- A cover on the outside of a toy robot's right upper arm; it hides two screws.
- Datum: shoulder axis in the arm's seam plane.
- The screws lie in round wells, 12.5 and 29 mm below the axis. The wells are 5.6 to 5.8 mm wide near the arm's surface, narrow slightly inward, and open about 13 mm out from the seam.
- The surface under the cover is stepped and sloping; the cover should sit on it without a gap.
- The forearm turns about an axis 49 below. Keep at least 13 mm clear of that axis.
- The toy's box allows 35 mm out from the seam.
- Load: a child's 90 N pull must not take it off.
- For 100,000 toys a year, one in each.

The wells are there already, so they can hold the cover too. Two hollow plugs on its back enter them down to 9.5 mm from the seam, with 0.05 mm a side for glue. They engage by 3 to 4 mm, so the glued area is about π × 5.6 × 7 = 123 mm². A 90 N pull then asks 0.7 MPa in shear, before the glue under the rim is counted.

It is an ABS moulding, 1.3 mm thick and hollow behind, drawn straight outward. The back is cut to the arm's own surface, steps included, so the edge closes all round.

The cover is about 23 mm wide at the shoulder and narrows to about 10 near the elbow. It stands up to 21.6 mm out from the seam. Its lower end is hollowed to a 13.8 mm radius round the elbow axis, so the forearm passes below it when bent.

The part in CadQuery (millimetres):

```python
"""Arm insert right."""

import math
import cadquery as cq


def tan(angle):
    return math.tan(math.radians(angle))


def whole(half):
    """A symmetric outline from its half at +u."""
    return half + [(-c[0], *c[1:]) for c in reversed(half) if c[0]]


DRAFT = 1
CORE_DRAFT = 0.6  # ribs and bosses
GLUE = 0.05  # bond line
WELL_D = 5.4
WELL_FLOOR = 1.6
BOSS_LENGTH = 13  # where a shell is deeper, the other half's well reaches over the seam to the boss
NEST = 1.2
ARM_LENGTH = 49
SHOULDER = [(18.6, 0), (18.2, 11, 25), (15, 22.2, 1.5), (0, 22.2)]
SHOULDER_SLOPE = [(23.2, 2.5), (10, -18), (10, -30), (40, -30), (40, 2.5)]
# rows (station, half width, height, fullness) of a symmetric body
ARM_NECK = [(-41, 10, 10.4, 2.7), (-24, 10, 10.4, 2.7), (-10, 10.8, 10.6, 2.7)]
ARM_BAND = [(-33.8, 12.2, 12.5, 2.7), (-22, 12.2, 12.5, 2.7)]
KNUCKLE_D = 20
ARM_SCREWS = [(0, -12.5, 19), (0, -29, 11)]
INSERT_FRONT = [(5, 0), (21, 0), (21.6, -13, 3), (17.7, -20, 2), (16.8, -34.5, 3), (11, -39.2), (5, -39.2)]
INSERT = whole([(5, -39, 2), (7.2, -21), (7.4, -14.5, 2), (12, -8.5, 4), (12, -1, 1)])
FRONT = cq.Plane.named("XZ")  # u = x, v = z, heights forward
SIDE = cq.Plane.named("YZ")  # u = y, v = z, heights to the robot's left


def contour(outline, grow=0, height=0):
    """The outline as a wire at that height, set out by grow, with its corners rounded."""
    spots = [cq.Vector(c[0], c[1], height) for c in outline]
    hand = math.copysign(1, sum(a.cross(b).z for a, b in zip(spots, spots[1:] + spots[:1])))
    corners = []
    for k, spot in enumerate(spots):
        come = (spot - spots[k - 1]).normalized()
        go = (spots[(k + 1) % len(spots)] - spot).normalized()
        turn = math.atan2(come.cross(go).z, come.dot(go))
        spot = spot + (come + go).cross(cq.Vector(0, 0, hand)) * (grow / (1 + come.dot(go)))
        radius = outline[k][2] if len(outline[k]) > 2 else 0
        radius = radius and max(radius + grow * hand * math.copysign(1, turn), 0.2)
        reach = radius * math.tan(abs(turn) / 2)
        middle = spot + (go - come).normalized() * (radius * (1 / math.cos(turn / 2) - 1))
        corners.append((spot - come * reach, middle, spot + go * reach, radius))
    edges = []
    for (start, middle, end, radius), following in zip(corners, corners[1:] + corners[:1]):
        if radius:
            edges.append(cq.Edge.makeThreePointArc(start, middle, end))
        edges.append(cq.Edge.makeLine(end, following[0]))
    return cq.Wire.assembleEdges(edges)


def prism(outline, start, end, on, draft=DRAFT, grow=0):
    """The outline, true at height start, drawn to height end and narrowing by the draft."""
    base = contour(outline, grow, start)
    if draft:
        top = contour(outline, grow - abs(end - start) * tan(draft), end)
        solid = cq.Solid.makeLoft([base, top], True)
    else:
        solid = cq.Solid.extrudeLinear(base, [], cq.Vector(0, 0, end - start))
    return cq.Workplane(obj=solid.moved(on.location))


def post(spot, d, start, end, draft=CORE_DRAFT):
    """A round post of diameter d at height start, narrowing by the draft towards height end."""
    length = abs(end - start)
    base = cq.Plane(SIDE.toWorldCoords((*spot, start)), SIDE.xDir, SIDE.zDir * math.copysign(1, end - start))
    cone = cq.Solid.makeCone(d / 2, d / 2 - length * tan(draft), length)
    return cq.Workplane(obj=cone.moved(base.location))


def running(steps):
    """The distance run before each step and after the last."""
    return [sum(steps[:k]) for k in range(len(steps) + 1)]


def half_section(station, half_width, height, fullness, lean, tilt):
    """Half a superellipse over the parting plane; lean and tilt are the draft of its flanks and of its plane."""
    fine = []
    for k in range(201):
        t = k * math.pi / 200
        w = height * math.sin(t) ** (2 / fullness) if 0 < k < 200 else 0
        u = (half_width - lean * w) * abs(math.cos(t)) ** (2 / fullness)
        fine.append((math.copysign(u, math.cos(t)), station + tilt * w, w))
    run = running([math.dist(a, b) for a, b in zip(fine, fine[1:])])
    points = [fine[0]]
    for k in range(1, 14):
        s = run[-1] * k / 14
        i = sum(r <= s for r in run) - 1
        t = (s - run[i]) / (run[i + 1] - run[i])
        points.append(tuple(a + (b - a) * t for a, b in zip(fine[i], fine[i + 1])))
    points = [cq.Vector(*p) for p in [*points, fine[-1]]]
    ways = [cq.Vector(-lean, way * tilt, way).normalized() * (run[-1] / 14) for way in (1, -1)]
    arch = cq.Edge.makeSpline(points, tangents=ways, parameters=[float(k) for k in range(15)], scale=False)
    return cq.Wire.assembleEdges([arch, cq.Edge.makeLine(points[-1], points[0])])


def faired(rows, count):
    """Rows at even steps, on curves that pass through the given ones and never overshoot them."""
    steps = [math.hypot(b[0] - a[0], max(abs(q - p) for p, q in zip(a[1:], b[1:]))) for a, b in zip(rows, rows[1:])]
    rates = [[(q - p) / h for p, q in zip(a, b)] for a, b, h in zip(rows, rows[1:], steps)]
    slopes = [rates[0], *([2 * p * q / (p + q) if p * q > 0 else 0 for p, q in zip(a, b)] for a, b in zip(rates, rates[1:])), rates[-1]]
    run, out = running(steps), []
    for i in range(count):
        s = i * run[-1] / (count - 1)
        k = min(sum(r <= s for r in run), len(steps)) - 1
        t, h = (s - run[k]) / steps[k], steps[k]
        out.append([(1 + 2 * t) * (1 - t) ** 2 * a + t * (1 - t) ** 2 * h * p + t * t * (3 - 2 * t) * b + t * t * (t - 1) * h * q
            for a, b, p, q in zip(rows[k], rows[k + 1], slopes[k], slopes[k + 1])])
    return out


def hull(rows, count):
    """A smooth half body through the rows. Flanks and ends have draft."""
    rows, wires = faired(rows, count), []
    for k, r in enumerate(rows):
        a, b = rows[max(k - 1, 0)], rows[min(k + 1, count - 1)]
        steep = min(math.hypot(1, abs(b[1] - a[1]) / (b[0] - a[0])), 3)
        tilt = tan(DRAFT) * (1 - 2 * (r[0] - rows[0][0]) / (rows[-1][0] - rows[0][0]))
        wires.append(half_section(*r, tan(1.5 * DRAFT) * steep, tilt))
    return cq.Workplane(obj=cq.Solid.makeLoft(wires).moved(SIDE.location))


def boss_top(screw):
    """How far from the seam the boss ends; below zero it stands over the seam."""
    return screw[2] - BOSS_LENGTH if screw[2] > BOSS_LENGTH else -NEST


def head_seat(screw):
    return WELL_FLOOR - boss_top(screw)


def plug_d(screw, height):
    """What is bonded in a screw's well has this diameter at that height."""
    return WELL_D + 2 * (height - head_seat(screw)) * tan(CORE_DRAFT) - 2 * GLUE


def shoulder_drum():
    profile = contour([(0, 0)] + SHOULDER)
    drum = cq.Solid.revolve(profile, [], 360, cq.Vector(0, 0, 0), cq.Vector(0, 1, 0))
    return cq.Workplane(obj=drum.moved(cq.Plane.named("YX").location))


def elbow_room(grow=0):
    return post((0, -ARM_LENGTH), KNUCKLE_D + 7.2 + 2 * grow, 0, 25, -DRAFT)


def insert_form(grow=0):
    return prism(INSERT_FRONT, -20, 20, FRONT, 0, grow).intersect(prism(INSERT, 6, 24, SIDE, 3, grow))


def make_arm_insert_left():
    """Covers the upper arm's screws; its plugs are bonded in their wells."""
    cover = (
        insert_form()
        .cut(elbow_room())
        .cut(shoulder_drum().cut(prism(SHOULDER_SLOPE, -30, 30, FRONT, 0)))
        .cut(hull(ARM_NECK, 6))
        .cut(hull(ARM_BAND, 3))
        .cut(insert_form(-1.3).cut(elbow_room(1.3)))
    )
    for p in ARM_SCREWS:
        plug = post(p[:2], plug_d(p, 22), 22, 9.5).cut(post(p[:2], WELL_D - 2.2, 9, 22, DRAFT))
        cover = cover.union(plug.intersect(insert_form(-0.6)))
    return cover


result = make_arm_insert_left().mirror("YZ")
```
